A three-phase transformer core needs its two outer limbs, 600 a year. Each carries a coil whose former has a round bore of 121 mm, and whose primary of 63 turns takes up to 200 V at 50 Hz. Above and below lie yokes, 310 mm apart, 90 mm high and 108 mm through the stack. Their ends are cut at 45°; each cut starts at the window, 55 mm from the limb's axis toward the middle of the core, and runs outward and away from the window. The joints must pass the flux with little loss, because the cabinet is cooled without a fan.

200 V on 63 turns is 3.17 V a turn, and the steel has to carry that flux inside a round hole. About 96% of a stack is steel, the rest coating and air. The largest square in a 120 mm circle has 7,200 mm² and would run at 3.17/(222 × 0.96 × 0.0072) = 2.07 T, past saturation. So I stack strips of three widths: 110 mm over the middle 48 mm of the stack, 85 mm out to 84 mm, and 50 mm out to 108 mm. That makes 9,540 mm² and 1.56 T, which suits grain-oriented steel. The corners lie within a 120 mm circle, half a millimetre inside the former.

This steel is good only along its grain. The ends are therefore sheared at 45° to meet the yokes, and the flux turns the corner at the joint. The widest strips are 310 mm long on the inner edge and 490 mm overall, with a blunt tip of 20 mm, as they are that much wider than the yoke.

The 0.3 mm sheets keep eddy currents small.

The model, in OpenSCAD:

```openscad
// Series limb.

$fn = 96;

SER_STEPS = [[110, 48], [85, 84], [50, 108]];
SER_PITCH = 205;
SER_WINDOW = 310;
SER_YOKE_H = 90;
SER_STACK = SER_STEPS[len(SER_STEPS) - 1][1];
eps = 0.01;

// Stepped limb, its sheets square to y.
module limb(steps, height) {
    linear_extrude(height, center = true)
        for (step = steps)
            square(step, center = true);
}

// A strip with both ends mitred at 45 degrees and a V notch for the middle limb, so that the flux keeps to the grain.
// The mitres run on past the outer edge by eps.
module series_yoke_outline() {
    half = SER_STEPS[0][0] / 2;
    edge = SER_YOKE_H / 2;
    right = [
        [half, -edge],
        [SER_PITCH - half, -edge],
        [SER_PITCH - half + SER_YOKE_H + eps, edge + eps]
    ];
    polygon(concat(
        [[0, half - edge]],
        right,
        [for (i = [len(right) - 1 : -1 : 0]) [-right[i][0], right[i][1]]]
    ));
}

difference() {
    limb(SER_STEPS, SER_WINDOW + 2 * SER_YOKE_H);
    rotate([90, 0, 0])
        linear_extrude(SER_STACK + 2 * eps, center = true)
            for (m = [0, 1])
                mirror([0, m])
                    translate([-SER_PITCH, (SER_WINDOW + SER_YOKE_H) / 2])
                        series_yoke_outline();
}
```
